Users of a bottle-top burette look through this window at the glass cylinder, to find air bubbles and watch the piston. It fills an opening in the front of a housing of 31 mm radius: measured from the cylinder's axis and the wheel shaft's height, the opening reaches from 54.1 to 101.7 mm below, its rear edges lie 6 mm in front of the axis, and behind them are four holes of 2 mm at 28.3 mm to each side, 58 and 98.5 mm below. Inside, a step of 27.5 mm radius rises to 94 mm below the shaft; splashes of dilute acid, hydroxide or ethanol must not get in at the edges, the head is wiped but never steamed, and production is 3,000 a year.

The window continues the housing's 31 mm radius, so no edge stands out. It spans about 158°, and the cylinder can be seen from the sides too.

Polycarbonate is clear and tough, and moulding gives curve and pegs in one shot. Hydroxide splashes have to be wiped off soon, as they attack it. The wall is 1.7 mm, which leaves 1.8 mm to the step inside. The posts that carry the pegs are only 3.2 mm in diameter at the rear edges, because the two lower ones stand beside that step: at 3.8 mm they would run 0.16 mm into it, and could hold the window 0.7 mm off its seat. At 3.2 mm they clear it by 0.14 mm, which is more than the 0.1 mm that the pegs can shift in their holes.

Because the part ends 6 mm in front of the axis, its curved wall leans at least 11° to the mould's pull and comes free without further draft. The upper and lower edges spread forward by 1% for the same purpose.

Glue along all four edges keeps splashes out; the upper and lower ones have a gap of 0.1 mm for it. Four pegs of 1.8 mm only locate the window while the glue sets. They are 2.9 mm long, short enough to leave the mould without draft.

The part in FreeCAD (millimetres):

```python
"""Window."""

from math import radians, tan

import FreeCAD as App
import Part
from FreeCAD import Vector

LAND = 2.9
SLOPE = 0.01  # draft of long flat faces
BODY_R = 31
WINDOW_Y = -6
WINDOW_LOW = -101.7
WINDOW_HIGH = -54
WINDOW_T = 1.7
WINDOW_PEGS, PEG_D = [(x, z) for x in (-28.3, 28.3) for z in (-98.5, -58)], 1.8


def rod(d, start, end, draft=0.0):
    """A round post or bore from start to end, which widens by the draft."""
    start = Vector(*start)
    way = Vector(*end) - start
    if draft:
        return Part.makeCone(d / 2, d / 2 + way.Length * tan(radians(draft)), way.Length, start, way)
    return Part.makeCylinder(d / 2, way.Length, start, way)


def window_frame(gap):
    """All in front of the window's joint, between its edges, which spread toward the front."""
    low, high, lean = WINDOW_LOW + gap, WINDOW_HIGH + WINDOW_Y * SLOPE - gap, (40 + WINDOW_Y) * SLOPE
    points = [(WINDOW_Y, low), (WINDOW_Y, high), (-40, high + lean), (-40, low - lean), (WINDOW_Y, low)]
    profile = Part.makePolygon([Vector(-40, y, z) for y, z in points])
    return Part.Face(profile).extrude(Vector(80, 0, 0))


low, high = WINDOW_LOW + 0.1, WINDOW_HIGH - 0.2
base, height = Vector(0, 0, low - 1), high - low + 2
window = Part.makeCylinder(BODY_R, height, base).cut(Part.makeCylinder(BODY_R - WINDOW_T, height, base))

inside = rod(2 * BODY_R - WINDOW_T, (0, 0, low), (0, 0, high))
posts = [rod(3, (x * 1.01, 0, z), (x * 1.01, -15, z), 1).common(inside) for x, z in WINDOW_PEGS]  # slim, to clear the housing's step
window = window.multiFuse(posts).removeSplitter()
window = window.common(window_frame(0.1))

pegs = [rod(PEG_D, (x, WINDOW_Y, z), (x, WINDOW_Y + LAND, z)) for x, z in WINDOW_PEGS]
window = window.multiFuse(pegs).removeSplitter()

result = window
Part.show(result)
```
